- Covers the underside of the gears that drive a telescopic fork, to keep the cables that pass beneath out of the teeth.
- Datum: the large gear's axis; x along the fork, z up.
- Large gear: 124 mm over the teeth. Two pinions: 100 mm over the teeth, axes at x = ±106, z = 21.
- The gears run between two walls 110 mm apart, which reach down to z = -68 over the middle 324 mm.
- Two steel cross pieces, 20 mm thick, join the walls at x = ±170; their undersides are at z = -5.
- The fork stands on two steel beams with foot plates, 60 mm wide, at x = ±200. They run across the fork, past both walls, and fill the height from z = -11 down to z = -83.
- The cables' tops pass at z = -77.
- It must come off from below for greasing.
- Yearly need: 40.

The walls already close both sides, so the guard only needs a floor and two ends. I fold a pan from 1.5 mm sheet: 304 mm long, 60 mm deep, with a short flange at each end that bears on the cross pieces. Its floor passes 3 mm under the large gear and stays inside the walls' lower edges, more than 10 mm above the cables. The ends stand at x = ±152, 3 mm clear of the pinions.

It is 108 mm wide, so 1 mm is left to each wall and it lifts in without scraping. Four M4 screws go up through the flanges into the cross pieces, at x = ±165. The flanges stop at x = ±169, 1 mm short of the beams and their foot plates. If they covered the cross pieces' whole thickness, with M5 screws in its middle, the foot plates would hide the outer 10 mm of each flange and half of every screw's head, and the guard couldn't come off from below once the fork stands on its beams. This one drops out between the beams, with the cables unplugged from the fork's motor and drawn aside. I ask the cross pieces' designer for the threads to match: M4, 8 mm deep, at x = ±165 and 20 mm to each side of the fork's middle.

Nothing loads it, so thin galvanised sheet will do. Four bends after one laser cut cost little at this volume; a deep-drawn pan would need a tool.

CAD program (build123d, mm):

```python
"""Gear guard. Its origin lies on the cross pieces' undersides, 5 mm below the large gear's axis."""

import math
from collections import namedtuple
from build123d import *

RIGHT = Vector(1, 0, 0)
UP = Vector(0, 0, 1)
DOWN = -UP
HERE, CUT, SIDES = Location(), Mode.SUBTRACT, (-1, 1)


def at(point, z=UP, x=None):
    """A frame at point with its z along z. A frame that lies down has its y upward, unless x is given."""
    return Location(Plane(point, x_dir=x or (RIGHT if abs(z.Z) > 0.9 else UP.cross(z)), z_dir=z))


def grid(xs, ys, zs):
    return [(x, y, z) for x in xs for y in ys for z in zs]


def pair(half, middle=0):
    return (middle - half, middle + half)


Bolts = namedtuple("Bolts", "kind m length grip way heads")
SUNK = "Countersunk screw"
BUTTON = "Button screw"
CLEARANCE = {3: 3.4, 4: 4.5, 5: 5.5, 6: 6.6, 8: 9, 10: 11, 12: 13.5, 16: 17.5}
COVER_T = 1.5
BEARER_TOP = 460
STAGE_STROKE = 390
WALL_IN = 55
FORK_FOOT_T = 12
WALL_LOW = BEARER_TOP + FORK_FOOT_T
TIE_T = 20
SHEAVE_X = 270
SHEAVE_BLOCK_X = (-40, 25)
FORK_STOP_X = STAGE_STROKE - SHEAVE_X - SHEAVE_BLOCK_X[0] + TIE_T / 2
SPACER_RISE, BELLY_D = 6, 60
BEARER_X, FRAME_TUBE = 200, 60
# The pan's ends, its screws and its flanges' edges: all lie between the fork's beams, so that it drops out from below
PAN_X, PAN_SCREW_X, PAN_EDGE = 152, FORK_STOP_X - 5, BEARER_X - FRAME_TUBE / 2 - 1
GEAR_GUARD = at((0, 0, WALL_LOW + SPACER_RISE))
GEAR_GUARD_BOLTS = Bolts(BUTTON, 4, 8, COVER_T, DOWN, grid(pair(PAN_SCREW_X), pair(20), [GEAR_GUARD.position.Z - COVER_T]))


def drawn(corners, plane=Plane.XY):
    """A sketch through corners (x, y), or (x, y, radius) where they are rounded."""
    if sum(a[0] * b[1] - a[1] * b[0] for a, b in zip(corners, corners[1:] + corners[:1])) < 0:
        corners = corners[::-1]
    with BuildSketch(plane) as shape:
        Polygon(*[c[:2] for c in corners], align=None)
        for radius in sorted({c[2] for c in corners if c[2:] and c[2]}):
            spots = [c[:2] for c in corners if c[2:] == (radius,)]
            fillet([v for v in shape.vertices() if any(math.dist((v.X, v.Y), s) < 1e-4 for s in spots)], radius)
    return shape.sketch


def mirrored(half):
    """The whole outline from its half at +x."""
    return half + [(-c[0], *c[1:]) for c in reversed(half)]


def folded(line, t):
    """The section of a sheet whose middle follows line, with square bends of one thickness inside radius."""
    ways = [(Vector(b) - Vector(a)).normalized() for a, b in zip(line, line[1:])]
    faces = []
    for s in SIDES:
        out = [UP.cross(w) * (s * t / 2) for w in ways]
        shifts = [out[0], *(a + b for a, b in zip(out, out[1:])), out[-1]]
        radii = [0, *(t if a.cross(b).Z * s > 0 else 2 * t for a, b in zip(ways, ways[1:])), 0]
        faces.append([(p[0] + d.X, p[1] + d.Y, r) for p, d, r in zip(line, shifts, radii)])
    return faces[0] + faces[1][::-1]


def prism(corners, span, plane=Plane.XY, mode=Mode.ADD):
    extrude(drawn(corners, plane.offset(span[0])), amount=span[1] - span[0], dir=plane.z_dir, mode=mode)


def rods(d, starts, way, length, frame=HERE, mode=Mode.ADD):
    """Cylinders from starts along way, both given in the frame in which the piece stands at frame."""
    with Locations(*[frame.inverse() * at(p, way) for p in starts]):
        Cylinder(d / 2, length, align=(Align.CENTER, Align.CENTER, Align.MIN), mode=mode)


def holes(d, starts, way, depth, frame=HERE):
    rods(d, starts, way, depth, frame, CUT)


def cones(d, starts, way, depth, frame=HERE):
    with Locations(*[frame.inverse() * at(p, way) for p in starts]):
        Cone(d / 2, 0, depth, align=(Align.CENTER, Align.CENTER, Align.MIN), mode=CUT)


def clearance_holes(bolts, frame=HERE):
    holes(CLEARANCE[bolts.m], bolts.heads, -bolts.way, bolts.grip, frame)
    if bolts.kind == SUNK:
        cones(2.24 * bolts.m, bolts.heads, -bolts.way, 1.12 * bolts.m, frame)


mid = -COVER_T / 2
half = [(PAN_EDGE, mid), (PAN_X, mid), (PAN_X, mid - BELLY_D)]
with BuildPart() as pan:
    prism(folded(mirrored(half), COVER_T), pair(WALL_IN - 1), Plane.XZ)
    clearance_holes(GEAR_GUARD_BOLTS, GEAR_GUARD)

result = pan.part
```
